Partway down each leg of a spraying drone hangs a corner of the plate that carries battery and tank. Design what grips the leg there.

The leg is a 20 mm laminate tube, ±0.1, leaning 16.5 degrees. It has no holes at that place and mustn't get any. On its inner side a level hanger is attached by an M4 bolt, which crosses 18.5 mm from the tube's axis. The hanger forks round your part: its slot is 6.1 mm wide and 7.5 mm deep from the bolt, and its cheeks reach 4 mm from the bolt toward the leg. It must be free to find its level. The plate, 3 mm thick, lies against the hanger's underside, 4 mm below the bolt's axis. A notch in its edge, 10 mm wide and reaching 4.4 mm inward from that axis, leaves room for your part.

Battery and tank weigh 100 N together, so a corner carries 25 N, and 50 N at full thrust. Height is set at assembly, with hand keys. Chemicals drip on it. 2,000 a year.

With no holes allowed in the tube, friction has to hold 50 N, so this is a slit ring, milled from 6061 and anodised. The bore is 20.1 mm, the outside 25 mm and the height 15 mm. A taller ring than one screw needs keeps it from tipping under a load that hangs 18.5 mm off the axis.

The slit is 1.5 mm wide and opens on the outer side, through an ear 9 mm thick. Two M3 screws, 7 mm apart, close it evenly over the height and stay within reach from outside.

Opposite the ear a 6 mm lug enters the hanger's fork with 0.1 mm of play. It ends 4.5 mm beyond the bolt, so its corners clear the slot's floor at the leg's lean. Below the hanger it passes through the plate's notch with 0.9 mm to spare at its end. The bolt hole is 4.3 mm, set 3 mm above mid-height. The ring and the lug's rounded root stay clear of the hanger's cheeks, so the hanger can turn level.

The part in OpenSCAD (millimetres):

```openscad
// Plate clamp.

$fn = 96;

CLEAR_3 = 3.2;  // clearance holes by screw size
CLEAR_4 = 4.3;
EDGE = 0.5;  // chamfer on ends and mouths
CORNER_R = 3.2;  // inside corners of the milled fittings
SLIT = 1.5;  // of the pinch clamps
PINCH = 0.1;  // a slit seat's bore is so much wider than the tube
STRUT_D = 20;
STRUT_SEAT = STRUT_D + PINCH;
RING_D = 25;  // outside of the ring
EAR_END = 21;
PLATE_CLAMP_H = 15;
PINCH_W = 9;
PINCH_X = 17;
PINCH_PITCH = 7;
LUG_W = 6;
LUG_END = -23;
PIVOT = [-18.5, 3];
eps = 0.01;

// Seen along the strut: a ring with a pinch ear outward, and a lug inward.
module eared_ring(ear_w, root, lug_w = 0) {
    offset(r = -root) offset(delta = root) {
        circle(d = RING_D);
        translate([0, -ear_w / 2]) square([EAR_END, ear_w]);
        if (lug_w > 0)
            translate([LUG_END, -lug_w / 2]) square([-LUG_END, lug_w]);
    }
}

// Hole across the clamp, at [x, z]
module cross_hole(pos, d) {
    rotate([90, 0, 0])
        translate(pos)
            cylinder(d = d, h = 2 * RING_D, center = true);
}

difference() {
    linear_extrude(height = PLATE_CLAMP_H, center = true)
        eared_ring(PINCH_W, CORNER_R, LUG_W);

    // strut seat, with a chamfered mouth
    cylinder(d = STRUT_SEAT, h = PLATE_CLAMP_H + 2 * eps, center = true);
    translate([0, 0, PLATE_CLAMP_H / 2 - EDGE])
        cylinder(r1 = STRUT_SEAT / 2, r2 = STRUT_SEAT / 2 + EDGE + eps, h = EDGE + eps);

    // slit
    translate([0, -SLIT / 2, -PLATE_CLAMP_H / 2 - eps])
        cube([RING_D, SLIT, PLATE_CLAMP_H + 2 * eps]);

    // pinch screws and pivot
    for (z = [PINCH_PITCH / 2, -PINCH_PITCH / 2])
        cross_hole([PINCH_X, z], CLEAR_3);
    cross_hole(PIVOT, CLEAR_4);
}
```
